A normally closed gas valve needs a flexible wall between the process gas below and the actuator above. Pushed down onto a seat, the wall shuts the valve. Heights are from the ledge that carries its edge.

- 8,000 a year, at low cost, with small and simple tools.
- Ledge: flat from 17.2 to 20.3 mm diameter, where a wall surrounds it. A hard bead, 18 to 18.8 mm in diameter, clamps the edge from above with 17 kN. This seals to the outside, without rubber.
- Seat: a land 5 to 7 mm in diameter, dished to R45. When shut, the middle of the wall's underside is 0.15 mm up.
- Pusher: a convex R45 crown 11 mm across, not attached, pressing with up to 370 N. Once released, the wall must rise 0.6 mm by itself, even over vacuum.
- A vented metal support disc covers the upper face and shares the load.
- Dry nitrogen, chlorine and hydrogen chloride, up to 17 bar; no burst at 150 bar; -23 to 65 °C; wetted Ra 0.25 µm or better.

The wall has to be seal and return spring in one, so it is a sprung metal dome. Its free height is 0.15 + 0.6 = 0.75 mm.

**Thickness 0.1 mm.** The pusher reverses a dome of about R51 onto R45. Bending gives 193,000 × 0.05 × (1/45 + 1/51.4) / 0.7 = 575 MPa. At 0.2 mm it would be 1,150 MPa, too near the strip's 1,400 MPa yield once stretching and pressure are added.

**Material.** Spring-hard 301 strip. Cobalt alloy bears moist chlorine better, but costs several times as much, and these gases are dry.

**Rim.** The disc is 20 mm across and flat outside 18 mm, so the whole clamping bead lands on flat metal. A 3 mm blend joins rim and dome; forming it strains the hard strip's surface by only 0.05 / 2.95 = 1.7%.

**Making.** Blanked and domed with small press tools that allow for spring-back, then electropolished, which also removes burrs. Opening over vacuum and holding 150 bar are still to be tested.

The part in OpenSCAD (millimetres):

```openscad
// Diaphragm.

$fn = 180;

DISC_D = 20;
DISC_T = 0.1;
DOME_D = 18;
DOME_H = 0.75;
DOME_BLEND = 3;

ARC_STEPS = 24;

function reverse(points) = [for (i = [len(points) - 1 : -1 : 0]) points[i]];

// Crown, blend and flat rim of a diaphragm, on the layer that lies lift over its underside.
function dome(lift, rise = DOME_H) =
    let (
        span = DOME_D / 2,
        both = (span^2 + rise^2) / (2 * rise),  // crown radius plus blend radius
        slope = asin(span / both),
        crown_r = both - DOME_BLEND + lift,
        blend_r = DOME_BLEND - lift
    )
    [
        for (i = [0 : ARC_STEPS])
            let (a = slope * i / ARC_STEPS)
            [crown_r * sin(a), DOME_BLEND + rise - both + crown_r * cos(a)],
        for (i = [1 : ARC_STEPS])
            let (a = slope * (1 - i / ARC_STEPS))
            [span - blend_r * sin(a), DOME_BLEND - blend_r * cos(a)],
        [DISC_D / 2, lift]
    ];

rotate_extrude()
    polygon(concat(dome(0), reverse(dome(DISC_T))));
```
